Lever at a robot's elbow that passes the level from one link to the next. Datum: elbow axis; y outward from the robot's middle plane, x forward, mm.
- It swings freely on a fixed stub, 80 across, with tapered bearings 80 x 125 x 29 and a seal 100 x 125 x 12. A bearing cap ends at y = 203. A second cap, 196 across, closes the hub's outer end: it is held by six M10 on 168, and its spigot reaches 7.5 into the hub's 125 bearing seat.
- Front link: 565 from the axis, 32.5° above forward; its eye fills y = 188 to 244.
- Rear link: 500 from the axis, at 162.5° from forward; its eye fills y = 323 to 379.
- Each link turns on a 40 pin with a flange of 72, held by six M6 on 57. Leave 3 beside each eye.
- The front link pulls 16 kN in the worst pose, and about 75 kN in an emergency stop.
- Outdoors never; dust always. 200 a year.

The links run in different planes, so the lever has to stand between them: its pin bosses fill y = 247 to 320. Its arms lie at 250 to 296, which puts the front pull 57 beside their middle. In an emergency stop that is 75 kN x 57 mm = 4.3 kN m across the arm, and this sets the 46 thickness.

Ductile iron, sand-cast with a core through the hub, gives this shape with little machining. Two windows lighten it. The front one has wide corners, R40 and R25, where its bars bend; I estimate 225 MPa there in that stop, to be tested, against a yield near 250.

Both links pull to one side of the hub's middle or the other and try to tip it. Its two bearings therefore stand back to back against a 13 wide shoulder, which spreads their points of support.

The hub runs from y = 208 to 300, 5 clear of the cap. Each pin's flange is recessed 7 into the boss face away from its link.

The model, in CadQuery:

```python
"""Bell crank."""

import math
import cadquery as cq

HORN_LENGTH, HORN_ANGLE = 565, 32.5  # the front link's pin: from the elbow axis, above forward
ANCHOR_LENGTH, ANCHOR_ANGLE = 500, 162.5  # the rear link's pin: from the elbow axis, from forward
DRAFT, LEAD_IN = 1, 1
PRESS = 0.02
METRIC = {6: (1, 5), 10: (1.5, 8.5)}  # pitch and pilot, ISO 261
HOLD_D = 8.5  # reamed holes for the fitted bolts that hold a casting on the machine's table and locate it alike from both sides
ELBOW_OUTER, ELBOW_WIDTH, ELBOW_SUNK, ELBOW_SCREW, ELBOW_PCD = 125, 29, 8, 10, 168
LINK_BORE, LINK_FACE = 40, 28
HUB_SEAL = (100, 125, 12)
LINK_Y, LINK_GAP, PIN_BOSS = 216, 3, 73  # middle plane of the upper levelling link; gap to, and length of, the bosses that hold both links' pins
PIN_FLANGE = 72
PIN_SUNK = 7
PIN_PCD = 57
BELL_HUB, BELL_HUB_R, BELL_ARMS, BELL_EYE, BELL_SHOULDER_D = (208, 300), 108, (250, 296), 50, 112  # hub and thickness
SIDES = (-1, 1)  # right, left


def polar(radius, angle):
    return radius * math.cos(math.radians(angle)), radius * math.sin(math.radians(angle))


HORN_PIN = polar(HORN_LENGTH, HORN_ANGLE)
REAR_PIN = polar(ANCHOR_LENGTH, ANCHOR_ANGLE)
OUTER_BOSS = (LINK_Y + LINK_FACE + LINK_GAP, LINK_Y + LINK_FACE + LINK_GAP + PIN_BOSS)  # on bell crank and turntable
BELL_PARTING = sum(BELL_ARMS) / 2
BELL_SHOULDER = (BELL_HUB[0] + HUB_SEAL[2] + 1 + ELBOW_WIDTH, BELL_HUB[1] - ELBOW_SUNK - ELBOW_WIDTH)


def outline(circles, y):
    """A belt of lines and arcs round the circles, in the side plane at y."""
    spans = []
    for (ax, az, ra), (bx, bz, rb) in zip(circles, circles[1:] + circles[:1]):
        way = math.atan2(bz - az, bx - ax) + math.asin((ra - rb) / math.hypot(bx - ax, bz - az))
        nx, nz = math.sin(way), -math.cos(way)
        spans.append(((ax + ra * nx, az + ra * nz), (bx + rb * nx, bz + rb * nz)))
    belt = cq.Workplane("XZ", origin=(0, y, 0)).moveTo(*spans[0][0])
    for (_, end), (following, _) in zip(spans, spans[1:] + spans[:1]):
        belt = belt.lineTo(*end).tangentArcPoint(following, relative=False)
    return belt.close()


def boss(centre, y, out, radius):
    """A round boss drawn from the mould's parting to its face at y."""
    height = abs(y - BELL_PARTING)
    face_radius = radius - height * math.tan(math.radians(DRAFT))
    return cq.Workplane(obj=cq.Solid.makeCone(
        radius, face_radius, height, cq.Vector(centre[0], BELL_PARTING, centre[1]), cq.Vector(0, out, 0)))


def bore(centre, y, out, d, depth):
    """A bore with its lead-in, from a face at y."""
    return (
        cq.Workplane("XY", origin=(centre[0], y, centre[1]))
        .polyline([(0, 0), (d / 2 + LEAD_IN, 0), (d / 2, -out * LEAD_IN), (d / 2, -out * depth), (0, -out * depth)])
        .close()
        .revolve(360, (0, 0, 0), (0, 1, 0))
    )


def tapped(centre, y, out, pcd, size, depth):
    """Six tapped holes on a pitch circle, from a face at y."""
    pitch, pilot = METRIC[size]

    def row(d, length):
        return (
            cq.Workplane("XZ", origin=(centre[0], y, centre[1]))
            .polarArray(pcd / 2, 30, 360, 6)
            .circle(d / 2)
            .extrude(out * length)
        )

    return row(size, depth).union(row(pilot, depth + 3 * pitch))


# Arms, drawn both ways from the mould's parting
part = (
    outline([(0, 0, 102), (*HORN_PIN, 42), (-20, 812, -600), (*REAR_PIN, 30)], BELL_PARTING)
    .extrude(BELL_PARTING - BELL_ARMS[0], taper=2)
    .faces("<Y").edges().fillet(6)
    .mirror("XZ", (0, BELL_PARTING, 0), union=True)
)

# The upper link pulls beside the arms, so the front window has wide corners where its bars bend
for window in ([(142, 70, 25), (305, 186, 8), (122, 136, 40), (92, 90, 10)], [(10, 128, 10), (10, 164, 10), (-328, 126, 8), (-128, 22, 10)]):
    part = part.cut(
        outline(window, BELL_ARMS[1] + 1)
        .extrude(BELL_ARMS[1] + 1 - BELL_PARTING, taper=3)
        .mirror("XZ", (0, BELL_PARTING, 0), union=True)
    )

for s, hub, eye in zip(SIDES, BELL_HUB, OUTER_BOSS):
    for centre, y, radius in (((0, 0), hub, BELL_HUB_R), (HORN_PIN, eye, BELL_EYE), (REAR_PIN, eye, BELL_EYE)):
        part = part.union(boss(centre, y, s, radius))

# Bearing seats, the shoulder between them, and cap screws
for s, face, y in zip(SIDES, BELL_HUB, BELL_SHOULDER):
    part = part.cut(bore((0, 0), face, s, ELBOW_OUTER - PRESS, abs(face - y)))
part = part.cut(bore((0, 0), BELL_SHOULDER[1], 1, BELL_SHOULDER_D, BELL_SHOULDER[1] - BELL_SHOULDER[0] + 1))
part = part.cut(tapped((0, 0), BELL_HUB[1], 1, ELBOW_PCD, ELBOW_SCREW, 2 * ELBOW_SCREW + 4))

# The seats of the levelling links' pins, each from the side of its flange
for centre, y, out in ((HORN_PIN, OUTER_BOSS[1], 1), (REAR_PIN, OUTER_BOSS[0], -1)):
    floor = y - out * PIN_SUNK
    part = (
        part.cut(bore(centre, y, out, PIN_FLANGE, PIN_SUNK))
        .cut(bore(centre, floor, out, LINK_BORE, PIN_BOSS - PIN_SUNK + 1))
        .cut(tapped(centre, floor, out, PIN_PCD, 6, 16))
    )

# Hold-down holes
part = part.cut(
    cq.Workplane("XZ", origin=(0, BELL_ARMS[1], 0))
    .pushPoints([(350, 232), (48, 160), (-375, 133)])
    .circle(HOLD_D / 2)
    .extrude(BELL_ARMS[1] - BELL_ARMS[0])
)

result = part
```
